The motor of a slim cleanroom slide rises through an opening in the slide's deck. Please design the lid over it. Datum: the slide's rear face, centreline and deck.

- The opening runs from 15 to 117.5 mm and is 78 mm wide.
- The motor housing rises 12 mm above the deck.
- Two M4 threads, flush with the deck, lie at 106 mm, 31 mm either side of centre.
- Between them a clamp, 38 mm long and 4.3 mm high with its screws, holds a steel strip 48 mm wide and 0.1 mm thick. The strip leaves forward along the deck.
- The carriage stops at 140 mm. Tool plates longer than the carriage may pass over at 22 mm, so stay below 20 mm.
- The deck is 94 mm wide.
- The motor runs on 200 V. Its housing is earthed, and the lid is earthed to it through the two screws.

It carries no load beyond handling, is wiped down often, and is seen by every customer. 2,400 a year.

A smooth closed shell with inside bosses suits die casting, and 2,400 a year justify the die. The material is A380, painted. The seats under the two screw heads are masked and stay bare, because they earth the lid.

The shell is 89 mm wide and just under 118 mm long, so it overlaps the opening at the sides and by 3 mm in front. It is 17 mm high with a 2.2 mm wall. That leaves about 3 mm above the motor housing and 5 mm below a passing tool plate. The sides lean in 15°, which frees them from the die, and the top edge is rounded at 6 mm for wiping.

Two bosses stand on the threaded seats, and their screw heads are sunk 4.4 mm. There are no screws at the rear. Two small lugs drop 2.5 mm into the opening, with 0.2 mm play to its edges, and locate that end. A slit 50 mm wide and 0.6 mm high under the front rim lets the strip out.

The part in CadQuery (millimetres):

```python
"""Motor cover, with x = 0 at its rear rim before the gate is trimmed, 2.5 mm forward of the slide's rear face, and z = 0 on the deck."""

import math
import cadquery as cq

ROOT_R = 0.6
CLEAR = {2: 2.4, 3: 3.4, 4: 4.5}
NOTCH_Y = 39
STRIP_W = 48
HOOD_X, HOOD_LENGTH, HOOD_W, HOOD_H = 2.5, 118, 89, 17
HOOD_LEAN, HOOD_CORNER_R, HOOD_TOP_R, HOOD_WALL = 15, 7, 6, 2.2
HOOD_SCREW_X, HOOD_SCREW_Y, HOOD_SINK_D, HOOD_SINK = 106, 31, 8.6, 4.4
HOOD_BOSS_D, HOOD_LUG_X, HOOD_LUG_T, HOOD_LUG_DROP, HOOD_LAND = 8.4, 22, 2.2, 2.5, 0.25
HOOD_SLIT, SLIT_W = 0.6, STRIP_W + 2  # height and width of the strip's way out


def bosses(points, way, d, height, draft):
    """Round bosses, or cored holes, that narrow by their draft from d at the points, up (way = 1) or down (-1)."""
    cone = cq.Solid.makeCone(
        d / 2, d / 2 - height * math.tan(math.radians(draft)), height, dir=cq.Vector(0, 0, way)
    )
    return cq.Workplane("XY").pushPoints(points).eachpoint(lambda loc: cone.moved(loc))


def hood_body(inset):
    """The motor cover's skin, or what lies so far inside it."""
    shift = inset / math.cos(math.radians(HOOD_LEAN))
    return (
        cq.Workplane("XY")
        .center(HOOD_LENGTH / 2, 0)
        .rect(HOOD_LENGTH - 2 * shift, HOOD_W - 2 * shift)
        .extrude(HOOD_H - inset, taper=HOOD_LEAN)
        .edges("not(<Z or >Z)")
        .fillet(HOOD_CORNER_R - inset)
        .faces(">Z")
        .edges()
        .fillet(HOOD_TOP_R - inset)
    )


def rib_root(edge):
    """Whether an edge joins a rib to the inside of the skin."""
    c = edge.Center()
    on_rib = abs(c.x - HOOD_LUG_X) < HOOD_LUG_T
    return on_rib and (c.z > 13 or (c.z > 1 and abs(c.y) > 38))


HOOD_SCREWS = [(HOOD_SCREW_X - HOOD_X, s * HOOD_SCREW_Y) for s in (-1, 1)]
SCREW_TOPS = [(x, y, HOOD_H) for x, y in HOOD_SCREWS]

floor = HOOD_H - HOOD_SINK

# ribs over the lugs, and the screws' bosses
inside = (
    cq.Workplane(cq.Plane((0, 0, HOOD_H), (1, 0, 0), (0, 0, -1)))
    .pushPoints([(HOOD_LUG_X, s * (NOTCH_Y + 2)) for s in (-1, 1)])
    .rect(HOOD_LUG_T + 0.9, 12)
    .extrude(HOOD_H, taper=1.5)
    .union(bosses(SCREW_TOPS, -1, HOOD_SINK_D + 4, HOOD_SINK + HOOD_WALL, 3))
    .union(bosses(SCREW_TOPS, -1, HOOD_BOSS_D + 1.2, HOOD_H, 2))
    .intersect(hood_body(HOOD_WALL / 2))
)

cover = hood_body(0).cut(hood_body(HOOD_WALL)).union(inside)

# the sharp inside edges where bosses and ribs meet the skin
boss_roots = cover.faces("%CONE").edges().filter(lambda e: e.Center().z > 13).vals()
rib_roots = cover.edges().filter(rib_root).vals()
cover = cover.newObject(boss_roots + rib_roots).fillet(ROOT_R)

# lugs that find the deck's opening
lugs = [(HOOD_LUG_X, s * (NOTCH_Y - 1.2), 0) for s in (-1, 1)]
cover = cover.union(bosses(lugs, -1, HOOD_LUG_T - 0.2, HOOD_LUG_DROP, 8))

cover = cover.cut(bosses(SCREW_TOPS, -1, HOOD_SINK_D, HOOD_SINK, 3))
cover = cover.cut(bosses(HOOD_SCREWS, 1, CLEAR[4] + 0.7, floor, 1.5))

# the strip passes under the front rim
cover = cover.cut(
    cq.Workplane("XY", origin=(HOOD_LENGTH, 0, 0)).box(4 * HOOD_WALL, SLIT_W, 2 * HOOD_SLIT)
)

# where the gate is trimmed
cover = cover.cut(cq.Workplane("XY").box(2 * HOOD_LAND, HOOD_W, 2 * HOOD_H))

result = cover
```
